- Gives users an upright face on a rover's roof, where they can fix a small extra later.
- Datum: the roof's left side edge, measured inward; heights are above the roof.
- Fixing to the roof: two M2.5 threads, 18 and 38 mm in, on a line 7.5 mm ahead of the point where the roof bends down.
- Fixing points for the extra: two 2.5 mm holes facing rearward, 4 and 42 mm in, 7.5 mm up.
- It must not stand out past the side edge, where a window is lifted off.
- The extra weighs up to 50 g.
- Used outdoors and knocked now and then by hands and cables.
- One needed a year.

An upright face on a flat roof is an angle, and a single one is quickest cut from 1.5 mm 5052 sheet and folded once. 

The tab is 46 mm wide. That starts flush with the roof's edge and leaves 4 mm from each fixing hole to the tab's ends. It stands 15 mm high, which puts the holes at half height. The 50 g extra weighs 0.5 N, so the thickness is set by handling and not by load.

The foot reaches 14 mm forward from the upright's face. Its two 2.9 mm holes clear the M2.5 screws and lie 9 mm from that face, well away from the bend. The upper corners are cut off at 3 mm, so they do not catch hands or cables, and the part is tumbled to take the edges off.

The part in CadQuery (millimetres):

```python
"""Hood tab. x runs rearward and is 0 at the upright's rear face; y runs inward from the middle of the tab, so the roof's left side edge is at y = -23; z is the height above the roof."""

import cadquery as cq

SHEET = 1.5
TAB_W = 46
TAB_H = 15
TAB_SCREWS = [(-9, -5), (-9, 15)]

half = TAB_W / 2

tab = (
    cq.Workplane("XZ")
    .moveTo(-14, 0)
    .lineTo(-2 * SHEET, 0)
    .tangentArcPoint((0, 2 * SHEET), relative=False)
    .lineTo(0, TAB_H)
    .lineTo(-SHEET, TAB_H)
    .lineTo(-SHEET, 2 * SHEET)
    .tangentArcPoint((-2 * SHEET, SHEET), relative=False)
    .lineTo(-14, SHEET)
    .close()
    .extrude(half, both=True)
    .edges("|Z and <X")
    .fillet(1)
    .edges("|X and >Z")
    .chamfer(3)
)

# Screw holes in the foot
tab = (
    tab.copyWorkplane(cq.Workplane("XY"))
    .pushPoints(TAB_SCREWS)
    .circle(2.9 / 2)
    .cutBlind(SHEET)
)

# Screw holes in the upright
tab = (
    tab.copyWorkplane(cq.Workplane("YZ"))
    .pushPoints([(4 - half, 2 * SHEET + 4.5), (half - 4, 2 * SHEET + 4.5)])
    .circle(2.5 / 2)
    .cutBlind(-SHEET)
)

result = tab
```
